Design the plate that carries a small robot's neck and head on top of its trunk. Head, neck and plate must lift off as one, straight up, while the camera stays behind.

Datum: the trunk's middle; x sideways, y to the rear. All sizes in mm.

- The trunk is 115 wide and 60 deep. Below the plate are M2.5 threads at x ±49, y ±17.
- Two neck pillars stand on it, each from x 22 to 38 and y -26 to 6, with 2.2 tapping screws from below at x ±28, y -10 and 0.
- The camera comes up between the pillars at y -20. It is 42.8 wide, and its lens sticks out past the trunk's front.
- A cloth collar is held by one M2 screw at x 36, y -26.

Whoever grabs the robot by the neck lifts 30 N. One a year.

The lens reaches past the trunk's front, so a closed plate would catch on it when lifted. I make the plate a U that is open in front. The opening is 44 mm wide, which passes the 42.8 mm camera card with 0.6 mm at each side. A 7 mm bridge at the rear joins the two halves.

It is cut flat from 1.5 mm 6061-T6 sheet, 106 mm wide and 52 mm deep. That covers the four corner threads and stays inside the trunk's outline. The front corners are slanted.

Lifting the robot puts 15 N on each pillar's screws, 21 mm in from the corner screws. If the bridge takes that moment alone, it sees 315 N mm, or 120 MPa, about half of yield. The windows leave at least 17 mm of metal in each half, so they cost nothing that matters. Each side edge also has a recess 18 mm long.

All holes are plain clearance holes and are cut along with the outline. The collar's hole is on the left only.

The model, in CadQuery:

```python
"""Neck plate. Screwed down at its four corners. It is open in front, so that it lifts off past the camera with neck and head."""

import cadquery as cq

CLEAR = {1.6: 1.8, 2: 2.2, 2.2: 2.4, 2.5: 2.7, 3: 3.2, 8: 8.4}
CRADLE_R = 2
TRUNK_D = 60
NECK_T, NECK_W, NECK_FRONT_W, NECK_REAR, NECK_NOTCH = 1.5, 106, 80, 22, 15
NECK_SCREW_X, NECK_SCREW_Y, NECK_WAIST = 49, 17, (44, 9)
NECK_WINDOWS = [(26, 43, 8, 18), (32, 40, -13, 4), (25, 34, -23, -15)]
NECK_STUD = (36, -26)  # holds down the collar's cloth, on the left only
SUPPORT_X = 22
SUPPORT_SCREW_X = 28
SUPPORT_SCREW_Y = (-10, 0)

SUPPORT_SCREWS = [(s * SUPPORT_SCREW_X, y) for s in (1, -1) for y in SUPPORT_SCREW_Y]

half, front = NECK_W / 2, -TRUNK_D / 2
waist_x, waist_y = NECK_WAIST
side = [
    (SUPPORT_X, NECK_NOTCH),
    (SUPPORT_X, front),
    (NECK_FRONT_W / 2, front),
    (half, -NECK_REAR),
    (half, -waist_y),
    (waist_x, -waist_y),
    (waist_x, waist_y),
    (half, waist_y),
    (half, NECK_REAR),
]
part = cq.Workplane("XY").polyline(side + [(-x, y) for x, y in reversed(side)]).close().extrude(NECK_T)

for u0, u1, v0, v1 in NECK_WINDOWS:
    u, v = (u0 + u1) / 2, (v0 + v1) / 2
    part = part.cut(cq.Workplane("XY").pushPoints([(u, v), (-u, v)]).rect(u1 - u0, v1 - v0).extrude(NECK_T))

result = (
    part.edges("|Z")
    .fillet(CRADLE_R)
    .faces(">Z")
    .workplane(origin=(0, 0, 0))
    .pushPoints(SUPPORT_SCREWS)
    .hole(CLEAR[2.2])
    .pushPoints([(x * NECK_SCREW_X, y * NECK_SCREW_Y) for x in (-1, 1) for y in (-1, 1)])
    .hole(CLEAR[2.5])
    .pushPoints([NECK_STUD])
    .hole(CLEAR[2])
)
```
